We need a fixed gear for the speed gearbox of a boring mill, 20 a year. It takes the drive from a sliding gear with 57 teeth, module 3, 16 wide, on a shaft 150 away. The sliding gear comes into mesh from either side, with the shafts standing.

Our gear sits on a splined shaft, 8 x 46 x 50 to ISO 14, centred on the 46. Measured from its rear face, the sliding gear in mesh covers 0 to 16. Another gear's hub bears on that rear face, and the next gear's face is 73 ahead. Nothing else holds the three apart.

At the full 15 kW the sliding gear brings 98 x 54/35 x 58/22 = 399 N m. In a jam the motor can briefly bring 250 N m instead of 98. It runs in sprayed oil at up to 881 rpm.

A centre distance of 150 mm at module 3 asks for 100 teeth in the pair, so this gear has 43.

Its rim is 16 mm wide like its mate's, as more would never touch. The teeth are pointed at both ends, because the sliding gear arrives from both sides. That leaves about 13 mm of flank at the pitch line. At full power the teeth carry 399 / 0.0855 = 4.7 kN, or 4,670 / (13 x 3 x 0.4) = 300 N/mm² at the root. A jam brings 2.5 times that for a moment, still to be tested. Hence 20MnCr5, hobbed and case hardened: a hard skin for the sliding ends over a tough core.

The hub runs on to 73 mm and so spaces the next gear without a loose ring or circlip. At 62 mm across, it leaves nearly 6 mm of wall over the splines. The 46 mm bore is ground after hardening, as it centres the gear.

CAD program (build123d, mm):

```python
"""Second high wheel."""

import math
from typing import NamedTuple
from build123d import *

PX = Vector(1, 0, 0)
UP = Vector(0, 0, 1)
SIDES = (-1, 1)
PLAY = 0.05  # ways and running fits
TIGHT = 0.015  # a shaft's excess over a pressed hub or bearing: m5
BACKLASH = 0.12
BALL_BEARINGS = {6205: (25, 52, 15), 6206: (30, 62, 16), 6207: (35, 72, 17), 6309: (45, 100, 25), 6026: (130, 200, 33)}
TAPER_BEARINGS = {30306: (30, 72, 20.75), 30214: (70, 125, 26.25), 32030: (150, 225, 48)}
ROLLER_BEARINGS = {"NUP307": (35, 80, 21), "NUP1010": (50, 80, 16), "NUP1013": (65, 100, 18)}
BEARINGS = BALL_BEARINGS | TAPER_BEARINGS | ROLLER_BEARINGS
YWAY_FACE = -112
HEAD_X = (YWAY_FACE, 240)
ROOMS_Y = [(1190, 1255), (1280, 1530), (1555, 1825), (1870, 2180)]  # between the bearing walls
SPINDLE = (22, 1408)
SPINDLE_KEY_Y = (1926, 2120)
FIRST_PAIRS = [(22, 58), (33, 47), (27, 53)]
SECOND_PAIRS = [(21, 79), (57, 43), (37, 63)]
FINAL_PAIRS = [(19, 85), (60, 44)]
MODULE, FINAL_MODULE, FINAL_W = 3, 4, 40
RIMS = {"first": (25, 25, 25), "second": (36, 16, 25), "final": (FINAL_W, FINAL_W)}  # by their loads; two neighbours together are narrower than a shift
RIM_GAPS = {"first": 3, "second": 3, "final": 6}
TOOTH_RIDGE, TOOTH_ROOF = 0.4, 110  # the ends of teeth that slide into mesh are pointed: the width of the ridge, and the angle over it
COLLAR_L, GROOVE_W = 45, 12
SHIFT = 54
CRANK_R = 110
SPLINES = {"first": (40, 36, 7), "second": (40, 36, 7), "final": (50, 46, 9)}  # ISO 14: major, minor, rib; hubs centre on the minor
SPLINE_HUBS = {name: (major + 0.3, minor, rib + PLAY) for name, (major, minor, rib) in SPLINES.items()}
MIDDLE_BEARINGS = {"first": "NUP1010", "second": "NUP1010", "final": "NUP1013"}  # each on a splined sleeve
MIDDLE_BEARING_SINKS = {"first": 6, "second": 6, "final": 9}  # how deep it lies in its wall
WALL_BOSS = 6  # lengthens the seats of the third shaft and the Z screw in the second wall
SHIFT_ANGLE = math.degrees(math.asin(SHIFT / CRANK_R))
LINE_3 = 78
LINE_2 = 66
LINE_1 = 180


def both(half):
    return (-half, half)


def about(middle, width):
    return (middle - width / 2, middle + width / 2)


def length(span):
    return span[1] - span[0]


def at_angle(radius, angle, centre=(0, 0)):
    return (centre[0] + radius * math.cos(math.radians(angle)), centre[1] + radius * math.sin(math.radians(angle)))


def place(at, axis=UP, toward=None):
    """The place of a piece whose z lies along axis, and whose x (its keyway) points toward."""
    if toward is None:
        toward = PX if abs(axis.Z) > 0.9 else UP - axis * axis.Z
    return Plane(Vector(at), x_dir=toward, z_dir=axis).location


def at_z(axis, z):
    return Vector(*axis, z)


def block(x, y, z, radius=0, along=Axis.Z):
    (x0, x1), (y0, y1), (z0, z1) = sorted(x), sorted(y), sorted(z)
    solid = Solid.make_box(x1 - x0, y1 - y0, z1 - z0, Plane((x0, y0, z0)))
    return solid.fillet(radius, solid.edges().filter_by(along)) if radius else solid


def round_z(d, axis, span):
    return Solid.make_cylinder(d / 2, abs(length(span)), Plane(at_z(axis, min(span))))


def outline(points):
    return Face(Wire.make_polygon(points))


def run_z(section, span):
    return Solid.extrude(Plane.XY.offset(span[0]) * section, UP * length(span))


def spun(profile):
    """A solid of revolution about z from (radius, z) points."""
    return Solid.revolve(outline([(r, 0, z) for r, z in profile]), 360, Axis.Z)


def turned(start, *steps, bore=0, edge=0):
    """Steps of (diameter, up to z) from z = start, with a chamfer on both ends."""
    profile, z = [], start
    for d, end in steps:
        profile += [(d / 2, z), (d / 2, end)]
        z = end
    if edge:
        first, last = profile[0][0], profile[-1][0]
        profile = [(first - edge, start), (first, start + edge), *profile[1:-1], (last, z - edge), (last - edge, z)]
    return spun([(bore / 2, start), *profile, (bore / 2, z)])


def join(*solids):
    add(list(solids))


def cut(*solids):
    add(list(solids), mode=Mode.SUBTRACT)


def involute(base, r):
    angle = math.acos(min(1, base / r))
    return math.tan(angle) - angle


def teeth(module, count, turn=0, helix=0, backlash=BACKLASH):
    """The outline of a 20 degree involute gear. A flank lies on x, so two gears mesh when their x point at each other."""
    lean = math.cos(math.radians(helix))
    pitch = module * count / 2 / lean
    base = pitch * math.cos(math.atan(math.tan(math.radians(20)) / lean))
    tip, root = pitch + module, pitch - 1.25 * module
    foot, arcs = max(base, root), 2 if count < 30 and not helix else 1
    blend = 0.5 * module if count < 20 else 0

    def point(r, tooth, flank, wider=0):
        half = (math.pi * module / 2 - backlash) / lean / (2 * pitch) + involute(base, pitch) - involute(base, r) + wider / r
        return at_angle(r, turn + (tooth + 0.25) * 360 / count + flank * math.degrees(half))

    radii = [foot + (tip - foot) * (k / (2 * arcs)) ** 1.3 for k in range(2 * arcs + 1)]
    edges = []
    for tooth in range(count):
        for flank in SIDES:
            edges += [Edge.make_three_point_arc(*(point(r, tooth, flank) for r in radii[2 * k:2 * k + 3])) for k in range(arcs)]
            if foot > root:
                edges.append(Edge.make_line(point(root + blend, tooth, flank), point(foot, tooth, flank)))
            if blend:
                edges.append(Edge.make_three_point_arc(*(point(root + up * blend, tooth, flank, out * blend) for up, out in ((1, 0), (0.3, 0.3), (0, 1)))))
        edges += [Edge.make_line(point(tip, tooth, -1), point(tip, tooth, 1)), Edge.make_line(point(root, tooth, 1, blend), point(root, tooth + 1, -1, blend))]
    return Face(Wire(edges))


def pointed_rim(module, count, width, ends, turn=0):
    """A spur rim on z = 0 whose teeth are pointed at the lower end (-1), the upper one (1) or both."""
    pitch, slope = module * count / 2, 1 / math.tan(math.radians(TOOTH_ROOF / 2))

    def vee(r, end):
        half, face = r * math.tan(math.pi / count) - TOOTH_RIDGE / 2, width * (end > 0)
        return Wire.make_polygon([(r, -half, face), (r, half, face), (r, 0, face - end * half * slope)])

    notches = [Solid.make_loft([vee(pitch + s * 1.15 * module, end) for s in SIDES], True) for end in ends]
    return run_z(teeth(module, count, turn), (0, width)).cut(*(Rot(0, 0, turn + (k + 0.75) * 360 / count) * notch for notch in notches for k in range(count))).solid()


def spline(major, minor, width, span):
    """ISO 14 straight-sided spline with eight ribs."""
    ribs = [Rot(0, 0, 45 * k) * block(both(major), about(0, width), span) for k in range(4)]
    return (round_z(minor, (0, 0), span).fuse(*ribs) & round_z(major, (0, 0), span)).solid()


SHAFT_3 = at_angle(FINAL_MODULE * sum(FINAL_PAIRS[0]) / 2, LINE_3, SPINDLE)
SHAFT_2 = at_angle(MODULE * sum(SECOND_PAIRS[0]) / 2, LINE_2, SHAFT_3)
SHAFT_1 = at_angle(MODULE * sum(FIRST_PAIRS[0]) / 2, LINE_1, SHAFT_2)


class Shifter(NamedTuple):
    """A sliding cluster with its fork and lever. back: its rear face; hang: 1 if the crank points up; step: how far it stands from its middle place."""
    shaft: tuple
    line: float
    back: float
    rims: float
    rail: tuple
    pivot_z: float
    hang: int
    step: int

    @property
    def groove(self):
        return self.back - self.rims - COLLAR_L + 10 + GROOVE_W / 2

    @property
    def jaw_z(self):
        return self.pivot_z + self.hang * (CRANK_R - 7)

    @property
    def rest(self):
        return place((HEAD_X[1], self.groove - self.step * SHIFT, self.pivot_z), PX, UP * self.hang)

    @property
    def lever(self):
        return self.rest * Rot(0, 0, -self.hang * self.step * SHIFT_ANGLE)


RIM_STARTS = {name: [sum(rims[:k]) + k * RIM_GAPS[name] for k in range(len(rims))] for name, rims in RIMS.items()}  # from a cluster's rear face
CLUSTER_L = {name: RIM_STARTS[name][-1] + rims[-1] for name, rims in RIMS.items()}
FRONT_RAIL, REAR_RAIL = (SHAFT_1[0], 1590), (199, 1822)
SHIFTERS = {
    "first": Shifter(SHAFT_1, LINE_1, 1470, CLUSTER_L["first"], FRONT_RAIL, 1693, -1, 0),
    "second": Shifter(SHAFT_2, LINE_2, 1764, CLUSTER_L["second"], REAR_RAIL, 1638, 1, 0),
    "final": Shifter(SHAFT_3, LINE_3, SPINDLE_KEY_Y[1] - 2 * SHIFT, CLUSTER_L["final"], REAR_RAIL, 1721, -1, -1),
}
SHAFT_ROOMS = {"first": ROOMS_Y[1:], "second": ROOMS_Y[1:3], "final": [(ROOMS_Y[2][0] + WALL_BOSS, ROOMS_Y[2][1]), ROOMS_Y[3]]}


def middle_bearing(name, room):
    """Its span in the wall before a gear room."""
    back = room[0] - MIDDLE_BEARING_SINKS[name]
    return (back - BEARINGS[MIDDLE_BEARINGS[name]][2], back)


DRIVEN = {"first": "second", "second": "final"}  # the shaft that a triple drives
WHEELS_Y = {name: [SHIFTERS[name].back - start + (1 - k) * SHIFT for k, start in enumerate(RIM_STARTS[name])] for name in DRIVEN}  # rear faces of the fixed gears
WHEEL_REACHES = {name: [y - ahead for y, ahead in zip(faces, [*faces[1:], SHAFT_ROOMS[DRIVEN[name]][0][0]])] for name, faces in WHEELS_Y.items()}
SECOND_TURN = LINE_2 - LINE_3 - 180
name = "second"
k = 1
pairs = SECOND_PAIRS
turn = SECOND_TURN

driven, ahead = DRIVEN[name], WHEEL_REACHES[name][k]
behind = 0 if k else middle_bearing(driven, SHAFT_ROOMS[driven][1])[0] - WHEELS_Y[name][0]
bore, _, width = BEARINGS[MIDDLE_BEARINGS[driven]]
with BuildPart() as gear:
    join(pointed_rim(MODULE, pairs[k][1], RIMS[name][k], ([1], SIDES, [-1])[k], turn))
    join(round_z(SPLINES[driven][0] + 12, (0, 0), (-behind, ahead)))
    if driven == "final" and not k:
        join(turned(-behind - width, (bore + TIGHT, -behind), (bore + 8, 0)))
    cut(spline(*SPLINE_HUBS[driven], (-behind - width, ahead)))

result = gear.part
```
